This is the wall on the inside of a busbar elbow's outgoing leg; it keeps a 24 mm stack of flat bars pressed while a short circuit pushes it outward with 0.6 MPa. From the leg's open end, along its centre line, a gasket takes the first 4 mm, and at 120 the run's centre line crosses at 90°; the run's inner wall, of the same section, meets this one in the corner, 12 mm from both lines, where the stack bends with an inside radius of 7 mm. Above and below, 110 mm apart, lie 3 mm aluminium covers with tongues 2.5 mm square 17 out, bedded in epoxy paste, a 5 mm hole 30 out at 25 in, and a 12 mm drain hole 47 out at 62 in. A plant room is its surroundings, IP54 its protection, and 400 a year its number, out of 370 m of such wall.

The corner is what sets this wall apart. A sharp edge there would run into the innermost bar, since a bend of 7 mm radius cuts 2.9 mm off the square corner. The web's inner edge is therefore rounded to 8 mm at the mitre, which leaves 0.4 mm in the middle of the bend.

For the rest it is a length of extruded 6063-T6 channel, 104 mm long at the stack and 74 at the flanges' edge, cut at 45° and welded to the run's wall. The web is 8 mm thick and sees 0.6 × 110²/8 ÷ (8²/6) = 85 MPa as a strip between the covers, against 170. Beside the weld the metal keeps only about 65 MPa, and the corner, which can't turn, bends the web about as hard there. Its faces yield, but yielding right through it carries 65 × 8²/4 = 1040 N·mm per mm against 908. That is 15% to spare, so the weld must go through the full 8 mm.

Each flange has one rivet, which would face 33 N/mm × 104 mm = 3.4 kN, close to the 4 kN that the cover bears round it. Grooves 4 mm wide and 3 deep let the covers' tongues take this thrust. The 4 mm flanges are scalloped by 6 mm at the drain holes, so that water falls past them.

The part in CadQuery (millimetres):

```python
"""Elbow inner channel.

x runs along the wall toward the corner, from its gasketed end, 4 in from the leg's open end;
y runs outward from the stack's face, 12 from the leg's centre line; z = 0 at half height.
RUN and the rivets' places belong to the plan of the whole fitting, where the two centre lines cross at (400, 0).
"""

import math
import cadquery as cq

RUN = 400
ELBOW_LEG = 120
POLES = ("PE", "L1", "L2", "L3", "N")
LIVE = POLES[1:]
BAR_T, PE_T = 4, 2
MAIN_BAR_H = 100
EPOXY, TAPE_T, TAPE_LAYERS = 0.25, 0.125, 2  # a seamless coat on each welded conductor, and layers of half-lapped tape over it
FILM = EPOXY + TAPE_LAYERS * 2 * TAPE_T
STACK_PITCH = BAR_T + 2 * FILM
STACK = PE_T + len(LIVE) * STACK_PITCH
BAR_R = 7  # inside of the stack at a corner
EDGE = 5  # from the live copper to the covers
WALL = 3
LIP_OUT = 22
COVER_H = WALL + LIP_OUT
TONGUE_W, TONGUE_H, TONGUE_R = 2.5, 2.5, 0.5  # two tongues lock into the side walls, and take their thrust in a short circuit
TONGUE_OUT = 5  # from the stack
DRAIN_BACK = 62
MAIN_SIDE_H = MAIN_BAR_H + 2 * EDGE
MAIN_MID = COVER_H + MAIN_SIDE_H / 2
FLANGE, FLANGE_T = 30, 4
WEB_T, WEB_R = 8, 3  # the webs hold the stack together in a short circuit, and bow too little to pry at flanges and rivets
BEDDING_T = 0.75  # beside each tongue, for the scatter of the stack and the welded covers; epoxy paste fills it
GROOVE_W, GROOVE_DEPTH = TONGUE_W + 2 * BEDDING_T, TONGUE_H + TONGUE_R
SCALLOP_L, SCALLOP_R, SCALLOP_DEPTH = 22, 10, 6  # the flanges clear an M10 washer at each drain hole
MITRE_R = BAR_R + 1  # the corner of two inner walls is rounded, to lie inside the bend of the stack
RIVET_HOLE = 5
RIVET_LINE = 30
ELBOW_RIVETS = [(RUN + RIVET_LINE, -3), (RUN + RIVET_LINE, -74), (RUN - RIVET_LINE, -95)]  # only the last goes through this wall
GASKET_GAP = 4
ELBOW_WEB = ELBOW_LEG - GASKET_GAP  # where the channel ends
ELBOW_INNER_CHANNEL = cq.Plane((RUN - STACK / 2, -ELBOW_WEB, MAIN_MID), (0, 1, 0), (0, 0, 1))


def on(seat, points):
    """Points of the plan, as (x, y) of the piece that lies on that seat."""
    return [seat.toLocalCoords(cq.Vector(x, y, seat.origin.z)).toTuple()[:2] for x, y in points]


height = MAIN_SIDE_H
length = ELBOW_WEB - STACK / 2
rivets = [(x, y) for x, y in on(ELBOW_INNER_CHANNEL, ELBOW_RIVETS) if y > 0]

# plan outline, with the 45 degree mitre and its rounded corner
bend = MITRE_R * math.sqrt(0.5)
body = (
    cq.Workplane("XY")
    .moveTo(0, 0)
    .lineTo(length - MITRE_R, 0)
    .tangentArcPoint((length - MITRE_R + bend, MITRE_R - bend), relative=False)
    .lineTo(length - FLANGE, FLANGE)
    .lineTo(0, FLANGE)
    .close()
    .extrude(height / 2, both=True)
)

# space between the flanges
pocket = (
    cq.Workplane("YZ")
    .center(WEB_T + FLANGE / 2, 0)
    .rect(FLANGE, height - 2 * FLANGE_T)
    .extrude(length)
    .edges("|X")
    .fillet(WEB_R)
)

# grooves for the tongues
grooves = (
    cq.Workplane("YZ")
    .pushPoints([(TONGUE_OUT, -height / 2), (TONGUE_OUT, height / 2)])
    .rect(GROOVE_W, 2 * GROOVE_DEPTH)
    .extrude(length)
    .edges("|X")
    .fillet(TONGUE_R)
)

# drain scallops in the flange edges
scallops = (
    cq.Workplane("XY")
    .center(DRAIN_BACK - GASKET_GAP, FLANGE - SCALLOP_DEPTH + SCALLOP_R)
    .slot2D(SCALLOP_L, 2 * SCALLOP_R)
    .extrude(height / 2, both=True)
)

rivet_holes = (
    cq.Workplane("XY")
    .pushPoints(rivets)
    .circle(RIVET_HOLE / 2)
    .extrude(height / 2, both=True)
)

result = body.cut(pocket).cut(grooves).cut(scallops).cut(rivet_holes)
```
